Join twelve motor coils into three phases with a star point, in one soldering step. The board rests on plastic horns inside the stator; take their tips as datum and the shaft axis as centre.

Each coil sends up two ends of 0.8 x 2.8 flat wire, the 0.8 lying radially, to 2.7 mm above the datum. For a tooth along x they stand at (23.17, 4.55) and (32.43, -4.55), and the pattern repeats every 30 degrees. Ends may be 0.1 off both sideways and radially. Three 14 AWG leads arrive at radius 32.7, at 315, 225 and 195 degrees.

A rotor 42.2 mm across passes through the middle during assembly. The housing's bore is 75 mm, and resin has to be poured past the board's rim. Current is 20 A, or 62 A for 3 s. 30,000 a year.

A ring of FR4 with heavy etched copper does the wiring the same way every time, with no crossed joints to check.

The ring is 72 mm outside, which leaves a 1.5 mm gap all round for pouring resin. Its 43.6 mm bore clears the passing rotor by 0.7. At 2 mm thick it lets the wire ends stand 0.7 mm proud, enough for a solder fillet.

The 24 slots measure 3.5 x 1.4 with round ends. Round the corners of a 2.8 x 0.8 wire that leaves about 0.2 mm in either direction alone, or 0.1 in both at once, so all the ends can enter together. Three round holes of 2.1 mm take the phase leads. They lie between coils, where a lead can come straight down without touching a coil end.

The model, in FreeCAD:

```python
"""Connection board."""

import math
import FreeCAD as App
import Part
from FreeCAD import Vector

TEETH = 12
TOOTH_W = 5.6
SLOT_IN, SLOT_OUT = 22.3, 33.3
TURNS = 9
WIRE_W = 2.8
WIRE_PITCH = 1.09  # leaves 0.16 for the upset of the bend's inner edge and 0.13 for the enamel
LINER_T = 0.2
LINER_PLAY, COIL_PLAY = 0.05, 0.1
LINK_BOARD_D = 72
LINK_BOARD_BORE = 43.6
LINK_BOARD_T = 2
COIL_SLOT = (3.5, 1.4)
TERMINAL_R, TERMINAL_HOLE = 32.7, 2.1
TERMINALS = {"U": 315, "V": 225, "W": 195}  # degrees round the connection board; each lies between two coils
COIL_R = TOOTH_W / 2 + LINER_PLAY + LINER_T + COIL_PLAY + WIRE_W / 2
COIL_RISE = (TURNS - 0.5) * WIRE_PITCH
COIL_X = (SLOT_IN + SLOT_OUT - COIL_RISE) / 2


def polar(radius, angle):
    return radius * math.cos(math.radians(angle)), radius * math.sin(math.radians(angle))


def slot_along_y(length, width, height):
    r = width / 2
    h = length / 2 - r
    outline = Part.Wire([
        Part.LineSegment(Vector(r, -h, 0), Vector(r, h, 0)).toShape(),
        Part.Arc(Vector(r, h, 0), Vector(0, h + r, 0), Vector(-r, h, 0)).toShape(),
        Part.LineSegment(Vector(-r, h, 0), Vector(-r, -h, 0)).toShape(),
        Part.Arc(Vector(-r, -h, 0), Vector(0, -h - r, 0), Vector(r, -h, 0)).toShape(),
    ])
    return Part.Face(outline).extrude(Vector(0, 0, height))


COIL_ENDS = [(COIL_X, COIL_R), (COIL_X + COIL_RISE, -COIL_R)]

board = Part.makeCylinder(LINK_BOARD_D / 2, LINK_BOARD_T)
cutouts = [Part.makeCylinder(LINK_BOARD_BORE / 2, LINK_BOARD_T)]

slot = slot_along_y(*COIL_SLOT, LINK_BOARD_T)
for i in range(TEETH):
    for x, y in COIL_ENDS:
        cutouts.append(slot.translated(Vector(x, y, 0)).rotated(Vector(0, 0, 0), Vector(0, 0, 1), i * 360 / TEETH))

for a in TERMINALS.values():
    cutouts.append(Part.makeCylinder(TERMINAL_HOLE / 2, LINK_BOARD_T, Vector(*polar(TERMINAL_R, a), 0)))

result = board.cut(cutouts)
Part.show(result)
```
